When a solenoid is switched off, residual magnetism can hold its armature to the pole. This part keeps the two apart. It travels with the armature, in mineral oil, and is struck against the pole at every shift, as often as every 2 s.

- Armature: flat front face, which stands 3.5 mm from the pole at rest and must travel 3.0 mm. Two 3 mm oil holes open in it, 5.4 mm from the axis, and have to stay open.
- Push pin: a 3.02 mm spigot passes through the part, and a 4 mm shoulder clamps it to the armature.
- Pole: flat face with a 4.5 mm hole round the pin. This hole is the tube's way to tank, so it must not be shut off when the armature is home.

The pull on it can reach about 170 N, an estimate. One per valve, 3,000 a year.

Brass is non-magnetic, so it counts as an air gap while still taking the blows. The thickness follows from the travel: 3.5 − 3.0 = 0.5 mm. Sheet of that gauge needs no further machining, and the outline is laser cut and tumbled to take off the burr.

The bore is 3.2 mm, which clears the spigot but stays under the 4 mm shoulder that clamps it.

The outside is 8 mm. It covers only 0.1 mm of the oil holes' inner edges, and still bears on the pole from 4.5 mm outward. Less the slit, that is about 32 mm²; 170 N gives 5.4 MPa.

A complete ring would seal the pole's hole each time the armature came home. A slit 1.5 mm wide, cut from the bore to the rim, leaves a passage of 1.5 × 0.5 mm. Its mouth is narrower: the slit meets the pole's hole only in the 0.25 mm gap round the 4 mm pin, which gives about 1.5 × 0.25 = 0.38 mm². That is small, but the tube stays open to tank.

The model, in build123d:

```python
"""Shim. Keeps the armature off the pole, and lies inside its oil holes; the slit keeps the tube open to tank."""

from build123d import *

SHIM_D = 8
SHIM_BORE = 3.2
SHIM_T = 0.5
SHIM_SLIT = 1.5
CUT = Mode.SUBTRACT


def turned(profile):
    """A solid of revolution about Z through (diameter, z) points."""
    with BuildPart() as part:
        with BuildSketch(Plane.XZ):
            Polygon(*[(d / 2, z) for d, z in profile], align=None)
        revolve(axis=Axis.Z)
    return part.part


def ring(outer, bore, length, z=0):
    return turned([(bore, z), (outer, z), (outer, z + length), (bore, z + length)])


with BuildPart() as shim:
    add(ring(SHIM_D, SHIM_BORE, SHIM_T))
    Box(SHIM_D, SHIM_SLIT, SHIM_T, align=(Align.MIN, Align.CENTER, Align.MIN), mode=CUT)

result = shim.part
```
